This part closes a KF25 vacuum port and carries a temperature probe through it. Distances are from the sealing face.
- Port side, ISO 2861: 40 mm outside, 3 mm rim, 15° back, 26.2 mm recess 2.5 mm deep. The centering ring's bore is 24 mm.
- Probe: a 304 tube on the axis, 4.0 ± 0.05 mm with a 0.5 mm wall. Its rear end must stop 14 mm behind the face. Two bare 0.6 mm wires continue rearward, 0.7 mm off the axis, and need 0.5 mm to any metal.
- Rear housing: a brass socket, 6.5 mm bore by 9.5 mm deep, with its floor 15 mm behind the face. It is squeezed inward by 0.3 mm over a 2 mm band centred at 10.5 mm.
- Load: 100 N sideways on the housing, 35 mm behind the face.
- Vacuum to 1e-7 mbar, bake at 150 °C, leak at most 1e-9 mbar·l/s, no trapped gas.
- 2,000 a year.

The tube's joint must be tight and trap no gas, so I weld it on the vacuum side and make the flange in 304 like the tube. A 0.5 mm wall would tend to burn before a 5 mm flange melted. The bore therefore ends in a lip 0.6 mm thick and 1.5 mm high, which melts along with it.

The bore is 4.1 mm to clear the tube's tolerance. It steps down to 3.3 mm at 14 mm behind the face, which stops the tube and leaves 0.65 mm round the wires.

A 6.45 mm hub, 10 mm long, carries the housing. At its root the side load gives 100 × 29.5/22.0 = 134 MPa, below the 205 MPa yield. A groove 2 mm wide, down to 5.9 mm, takes the squeezed band; even with the whole moment it would see 100 × 25.5/15.5 = 165 MPa.

The part is turned from bar in two chuckings, with sealing face and bore in one, which keeps them square. Turning leaves only circular marks on the face. The ring groove runs round a 20 mm boss that clears the ring's bore.

The model, in build123d:

```python
"""Flange."""

from math import radians, tan
from build123d import *

FLANGE_D = 40
RIM_T = 3
FLANGE_T = 5
TAPER = 15  # seat of the clamp
RIM_CHAMFER = 0.3
GROOVE_D = 26.2
GROOVE_DEPTH = 2.5
BOSS_D = 20
EDGE_BREAK = 0.2
FLANGE_BORE = 4.1  # clears the sheath's tolerance
LEAD_IN = 0.15
LIP_T = 0.6  # nearly as thin as the sheath's wall, so that both melt together into the bead
LIP_D = FLANGE_BORE + 2 * LIP_T
LIP_H = 1.5  # drawn as turned, with its toe as wide as the bead
LIP_R = 0.25
TOE_R = 0.7
THROAT_D = 3.3  # the sheath stops on this step, which sets the probe's length
THROAT_L = 1
HUB_D = 6.45  # carries the sleeve, so that a side pull spares the sheath
HUB_L = 10
HUB_ROOT_R = 0.5
CRIMP_Z = -10.5  # groove in the hub, into which the sleeve is crimped
CRIMP_W = 2
CRIMP_DEPTH = 0.3
HUB_Z = -FLANGE_T - HUB_L
BACK_R = FLANGE_D / 2 - (FLANGE_T - RIM_T) / tan(radians(TAPER))
SHEATH_Z = HUB_Z + THROAT_L
SOCKET_D = 6.5  # slides over the hub and stops on its end


def crimp_ring(d):
    """The ring that the crimp takes under the diameter d, about z = 0."""
    with BuildPart() as ring:
        Cylinder(d / 2, CRIMP_W)
        Hole(d / 2 - CRIMP_DEPTH)
    return ring.part


bore, throat, lip, hub, rim = FLANGE_BORE / 2, THROAT_D / 2, LIP_D / 2, HUB_D / 2, FLANGE_D / 2
with BuildPart() as flange:
    with BuildSketch(Plane.XZ) as section:
        Polygon((lip, LIP_H), (bore, LIP_H), (bore, SHEATH_Z), (throat, SHEATH_Z), (throat, HUB_Z), (hub, HUB_Z),
                (hub, -FLANGE_T), (BACK_R, -FLANGE_T), (rim, -RIM_T), (rim, 0), (lip, 0), align=None)
        chamfer(section.vertices().sort_by_distance((bore, LIP_H))[0], LEAD_IN)
        fillet(section.vertices().sort_by_distance((lip, LIP_H))[0], LIP_R)
        fillet(section.vertices().sort_by_distance((lip, 0))[0], TOE_R)
        chamfer(section.vertices().group_by(Axis.X)[-1], RIM_CHAMFER)
        fillet(section.vertices().sort_by_distance((hub, -FLANGE_T))[0], HUB_ROOT_R)
        chamfer(section.vertices().sort_by_distance((hub, HUB_Z))[0], EDGE_BREAK)
    revolve(axis=Axis.Z)
    with Locations((0, 0, CRIMP_Z)):
        add(crimp_ring(SOCKET_D), mode=Mode.SUBTRACT)
    with BuildSketch():
        Circle(GROOVE_D / 2)
        Circle(BOSS_D / 2, mode=Mode.SUBTRACT)
    extrude(amount=-GROOVE_DEPTH, mode=Mode.SUBTRACT)
    chamfer(flange.edges(Select.LAST).filter_by(GeomType.CIRCLE).group_by(Axis.Z)[-1], EDGE_BREAK)

result = flange.part
```
